- Crossbar that carries two spray guns in front of a vertical slide. The operator moves the guns sideways by hand and clamps them.
- Datum: the slide's centre line, x to the right.
- Behind: the slide's plate, held by two M5 screws at x = ±12.
- In front: two gun hangers, normally at x = -148 and 116. Each is held by two M5 screws, whose nuts reach 12 mm to either side of its centre.
- The hangers may go out to x = -165 and 125 and no farther, or the guns hit the machine's walls.
- Free room, limited by fittings on the machine's walls at the ends of travel: x = -221 to 167.
- Load: 2.5 kg at each hanger.
- Glue drips and wiping with wet cloths.
- 200 a year.

Sideways setting with a clamp anywhere calls for T-slots, so I saw the bar from 30 x 30 slotted aluminium extrusion. The front slot takes the hangers and the rear one the slide's plate. Only the ends and two holes are worked.

It is 350 mm long, from x = -197 to 153. That is off-centre, like the guns, and stays inside the free room by 24 and 14 mm.

Two 3 mm holes in the front slot take pressed-in pins at x = -178.5 and 138.5. A hanger's T-nut meets its pin exactly at the outer limit, so the guns can't be set where they would strike a wall. Each hole runs on into the core bore, and the web between gives the pin 4.6 mm of grip.

With 25 N at 153 mm beyond the nearest plate screw, the bar bends less than 0.02 mm. Bare 6063 does not rust under glue and wet cloths.

The model, in build123d:

```python
"""Gun bar. The origin is the bar's middle, so the slide's centre line is at x = 22 here.

BAR_X and HANGER_X count from the machine's middle instead, where that line is at x = -84.
"""

from build123d import *

SLOT_MOUTH = 6.2
SLOT_W = 11
SLOT_LIP = 1.8
SLOT_DEPTH = 7
BAR = 30
BAR_L = 350
BAR_X = -106
HANGER_X = (-232, 32)
HANGER_HOLES = 14
T_NUT_L, SPREAD, LIMIT_PIN = 10, (17, 9), (3, 10)  # pins in the bar's slot let the guns out to 290 apart, clear of both walls
LIMIT_PINS_X = [x + side * (out + (HANGER_HOLES + T_NUT_L + LIMIT_PIN[0]) / 2) for side, x, out in zip((-1, 1), HANGER_X, SPREAD)]
CORE = {3: 2.5, 4: 3.3, 5: 4.2, 6: 5, 8: 6.8, 16: 14}
FRONT = (0, -1, 0)
CUT = Mode.SUBTRACT


def about(size, middle=0):
    return middle - size / 2, middle + size / 2


def corners(w, h, middle=(0, 0)):
    return [(x, y) for x in about(w, middle[0]) for y in about(h, middle[1])]


def facing(point, way):
    return Location(Plane(point, z_dir=way))


def outline(points, mode=Mode.ADD):
    """A polygon of the open sketch, whichever way round its corners run."""
    turn = sum(a[0] * b[1] - a[1] * b[0] for a, b in zip(points, points[1:] + points[:1]))
    Polygon(*(points if turn > 0 else points[::-1]), align=None, mode=mode)


def pierce(d, points):
    """Round holes in the open sketch."""
    with Locations(*points):
        Circle(d / 2, mode=CUT)


def boss(d, length, way, points, mode=Mode.ADD):
    with Locations(*[facing(point, way) for point in points]):
        Cylinder(d / 2, length, align=(Align.CENTER, Align.CENTER, Align.MIN), mode=mode)


def drill(d, depth, way, points):
    boss(d, depth, way, points, CUT)


def t_slots(mouths):
    """T-slots in the open sketch; each mouth's y points into the metal."""
    half = [(SLOT_MOUTH / 2, 0), (SLOT_MOUTH / 2, SLOT_LIP), (SLOT_W / 2, SLOT_LIP), (SLOT_W / 2, SLOT_DEPTH - 1.7), (SLOT_W / 2 - 1.7, SLOT_DEPTH)]
    with Locations(*mouths):
        outline(half + [(-x, y) for x, y in half[::-1]], CUT)


with BuildPart() as bar:
    with BuildSketch(Plane.YZ):
        RectangleRounded(BAR, BAR, 2)
        t_slots([Rot(0, 0, 90 * k) * Pos(0, -BAR / 2) for k in range(4)])
        pierce(CORE[8], [(0, 0)])
        pierce(CORE[5], corners(BAR - 9.5, BAR - 9.5))
    extrude(amount=BAR_L / 2, both=True)
    drill(LIMIT_PIN[0], BAR / 2, FRONT, [(x - BAR_X, 0, 0) for x in LIMIT_PINS_X])

result = bar.part
```
